At the back of a robot's foot a sheet-steel connector box closes round a cast-iron neck, and the gap between them must keep out coolant splash. Seen from behind, and measured from the floor and the neck's centreline, the neck is 211 mm wide and its top lies at 233.4 mm, with upper corners of about 7 mm radius; its painted sides are as cast. The box is 224 mm wide inside, its ceiling lies at 238 mm and its lower edge at 12 mm. It overlaps the neck by 8 mm. Below, a floor panel is screwed to the neck, so nothing is to be sealed there. The box comes off for service in two parts, one a side and the other the roof with the second side. Each is first moved 5 mm outward, the roof also 5 mm up, and then drawn off to the rear. The yearly need is 1,500.

The gap is 6.6 mm at the sides and 4.6 mm at the top, and one of its walls is a rough casting. A thin hard gasket could not follow that, so I use closed-cell sponge, which seals at low pressure and does not spread the thin sheet.

The shape is an upturned U, open where the floor panel lies. Its legs are 8.5 mm wide and its bridge 6.5 mm. Both are thus squeezed by 1.9 mm, which is 22% at the sides and 29% at the top. The outer edge follows the inside of the box, and the inner corners have a 6 mm radius to suit the neck's.

The sponge is 8 mm thick, which fills the overlap. It is flat, so one stroke of a steel-rule die cuts it from sheet. Glued to the neck, it stays in place when the box is drawn off. The sponge springs out by 1.9 mm, and the box's parts, moved 5 mm away first, do not drag on it.

CAD program (OpenSCAD, mm):

```openscad
// Neck gasket, lying flat: x is the height above the floor, y runs across from the neck's centreline, z is the thickness.
//
// NECK_HALF and NECK_TOP are the neck's sizes before the casting's draft, which takes 4.65 off each at the neck's end.

$fn = 96;

NECK_HALF = 110;
NECK_TOP = 238;
BOX_HALF = 114;
BOX_BOTTOM = 12;
BOX_TOP = 240;
SHEET = 2;
NECK_SEAL = 8;

BOX_INSIDE = BOX_HALF - SHEET;
BOX_CEILING = BOX_TOP - SHEET;
NECK_GRIP = 6.5;

// A half outline, completed across its u axis.
function mirrored(corners) = concat(
    corners,
    [for (k = [len(corners) - 1 : -1 : 0]) [corners[k][0], -corners[k][1], corners[k][2]]]
);

function unit(v) = v / norm(v);
function xy(c) = [c[0], c[1]];

// The arc of radius r that rounds corner p, between the directions a and b of its sides.
function arc(p, a, b, r) =
    let (
        half = acos(a * b) / 2,
        centre = p + unit(a + b) * r / sin(half),
        from = p + a * r / tan(half) - centre,
        start = atan2(from[1], from[0]),
        turn = sign(a[1] * b[0] - a[0] * b[1]) * (180 - 2 * half),
        steps = ceil($fn / 4)
    )
    [for (i = [0 : steps]) centre + r * [cos(start + turn * i / steps), sin(start + turn * i / steps)]];

// A flat face through corners (u, v, radius).
module outline(corners) {
    n = len(corners);
    polygon([
        for (k = [0 : n - 1])
            let (
                p = xy(corners[k]),
                a = unit(xy(corners[(k + n - 1) % n]) - p),
                b = unit(xy(corners[(k + 1) % n]) - p)
            )
            each arc(p, a, b, corners[k][2])
    ]);
}

rim = mirrored([
    [BOX_CEILING, BOX_INSIDE, 2],
    [BOX_BOTTOM, BOX_INSIDE, 1],
    [BOX_BOTTOM, NECK_HALF - NECK_GRIP, 1],
    [NECK_TOP - NECK_GRIP, NECK_HALF - NECK_GRIP, 6]
]);

linear_extrude(height = NECK_SEAL)
    outline(rim);
```
